A router spindle's cable plugs in on top of the housing, facing rearward, and this part holds the contacts, shelters the leads from dust and carries the plug's latch. From the midpoint between two M3 threads, 15 mm to each side on the gasketed top, an 11 mm lead hole lies 4 mm behind and 2 mm aside, and an 8 mm earth screw head, 4 mm high, 7.5 mm ahead; the contact insert, 21 mm square, has its axis 13.6 mm above the gasket and its back 18 mm behind. An M3 screw from above, 14 mm behind, draws the insert's earth lug against this part to earth it, the plug seals on a face 26 mm behind, and the latch, with cheeks 28.6 mm apart, turns on 3 mm pins 20 mm behind and 14.6 mm up and pulls up to 100 N; 3,000 a year.

The part must conduct, hold pins and fit between an insert and a latch only 3.8 mm apart on each side. Zinc does all three. Die-cast, it fills walls of about 1.2 mm beside the insert and about 2 mm round the leads; it is then painted outside, and the face that the earth lug touches stays bare.

The room for the leads is open below, over the lead hole and the earth screw, so one core forms it. The insert's socket is 21.2 mm square and widens by 0.6° a side towards the rear, where a slide draws out.

Two bosses, 28 mm across in all, carry the latch pins. They run down to the underside, so they form no undercut. Each pin sits about 3.2 mm deep in zinc, and the latch's 1.2 mm cheek pulls on it about 1 mm outside the boss. This levers the pin in its hole, and the pressure peaks at the mouth: 50 N × (4 × 3.2 + 6 × 1) mm / (3 × 3.2² mm³) = 31 MPa, far below the 200 MPa or so at which die-cast zinc yields.

The 2.5 mm foot presses the gasket down. Its two screw holes are countersunk and stand outside the body, in reach from above.

The model, in CadQuery:

```python
"""Connector base."""

import math

import cadquery as cq

EAR_PITCH, M3_HOLE = 30, 3.4  # size 3A rectangular connector
EAR_SCREWS = [(0, -EAR_PITCH / 2), (0, EAR_PITCH / 2)]  # M3
FOOT = [(-15, -12.6, 2), (0, -21.6, 5), (16, -12.6, 1), (16, 12.6, 1), (0, 21.6, 5), (-15, 12.6, 2)]
FOOT_T, BASE_W, BASE_H, BASE_FRONT, BASE_REAR, BASE_LEAN, BASE_R, BASE_WALL = 2.5, 24.2, 26.5, -14, 26, 2.5, 3, 2
CHAMBER_END, SOCKET, SOCKET_H, RETAINER, SINK_D = 11, 21.2, 13.6, 14, 5.6  # the insert is 21 x 21
PIVOT, PIVOT_BOSS, PIVOT_SPAN, PIN_D = (20, 14.6), 8, 28, 3


def rounded(corners):
    """A polygon of (x, y, corner radius)."""
    points = [(x, y) for x, y, r in corners]
    shape = cq.Sketch().polygon(points + points[:1])
    for x, y, r in corners:
        if r:
            shape.reset().vertices(cq.NearestToPointSelector((x, y, 0))).fillet(r)
    return shape.reset()


def base_chamber():
    """The room for the leads, open below."""
    height = SOCKET_H + SOCKET / 2
    sections = []
    for z, front, half in (0, BASE_FRONT + BASE_WALL, 10.4), (height, BASE_FRONT + BASE_WALL + BASE_LEAN, 9.8):
        section = rounded([(front, -half, 1.5), (CHAMBER_END, -half, 0), (CHAMBER_END, half, 0), (front, half, 1.5)])
        sections.append(section.moved(cq.Location(cq.Vector(0, 0, z))))
    return cq.Workplane().placeSketch(*sections).loft(ruled=True)


def base_socket():
    """The seat of the contact insert, open to the rear."""
    seat = cq.Sketch().rect(SOCKET, SOCKET).vertices().fillet(2).reset()
    return (
        cq.Workplane("YZ", origin=(CHAMBER_END, 0, SOCKET_H))
        .placeSketch(seat)
        .extrude(BASE_REAR - CHAMBER_END, taper=-0.6)
    )


def ear_hole():
    return (
        cq.Workplane("XZ")
        .polyline([
            (0, 0),
            ((M3_HOLE - 0.1) / 2, 0),
            (M3_HOLE / 2, FOOT_T - (SINK_D - M3_HOLE) / 2),
            (SINK_D / 2, FOOT_T),
            (0, FOOT_T),
        ])
        .close()
        .revolve(360, (0, 0, 0), (0, 1, 0))
    )


def pivot_bosses():
    x, z = PIVOT
    r = PIVOT_BOSS / 2
    bosses = (
        cq.Workplane("XZ")
        .moveTo(x - r - 0.5, 0)
        .lineTo(x + r + 0.5, 0)
        .lineTo(x + r, z)
        .threePointArc((x, z + r), (x - r, z))
        .close()
        .extrude(PIVOT_SPAN, both=True)
    )
    bottom = (PIVOT_SPAN + 0.2) / 2
    top = bottom - BASE_H / math.tan(math.radians(89.2))
    envelope = (
        cq.Workplane("YZ")
        .polyline([(-bottom, 0), (bottom, 0), (top, BASE_H), (-top, BASE_H)])
        .close()
        .extrude(BASE_REAR)
    )
    return bosses.intersect(envelope)


def cast_base():
    half, top_front, top_half = BASE_W / 2, BASE_FRONT + BASE_LEAN, BASE_W / 2 - 0.3
    base = (
        cq.Workplane()
        .polyline([(BASE_FRONT, -half), (BASE_REAR, -half), (BASE_REAR, half), (BASE_FRONT, half)])
        .close()
        .workplane(offset=BASE_H)
        .polyline([(top_front, -top_half), (BASE_REAR, -top_half), (BASE_REAR, top_half), (top_front, top_half)])
        .close()
        .loft(ruled=True)
    )
    base = base.edges().filter(lambda e: e.Center().z > 1 and e.Center().x < BASE_REAR - 1).fillet(BASE_R)
    foot = cq.Workplane().placeSketch(rounded(FOOT)).extrude(FOOT_T, taper=2)
    base = base.union(foot).union(pivot_bosses()).cut(base_chamber()).cut(base_socket())
    for x, y in EAR_SCREWS:
        base = base.cut(ear_hole().translate((x, y, 0)))
    return base


pin_hole = cq.Workplane("XZ").center(*PIVOT).circle(PIN_D / 2).extrude(PIVOT_SPAN, both=True)

result = (
    cast_base()
    .cut(pin_hole)
    .copyWorkplane(cq.Workplane("XY", origin=(0, 0, BASE_H)))
    .pushPoints([(RETAINER, 0)])
    .cskHole(M3_HOLE, SINK_D, 90, depth=5)
)
```
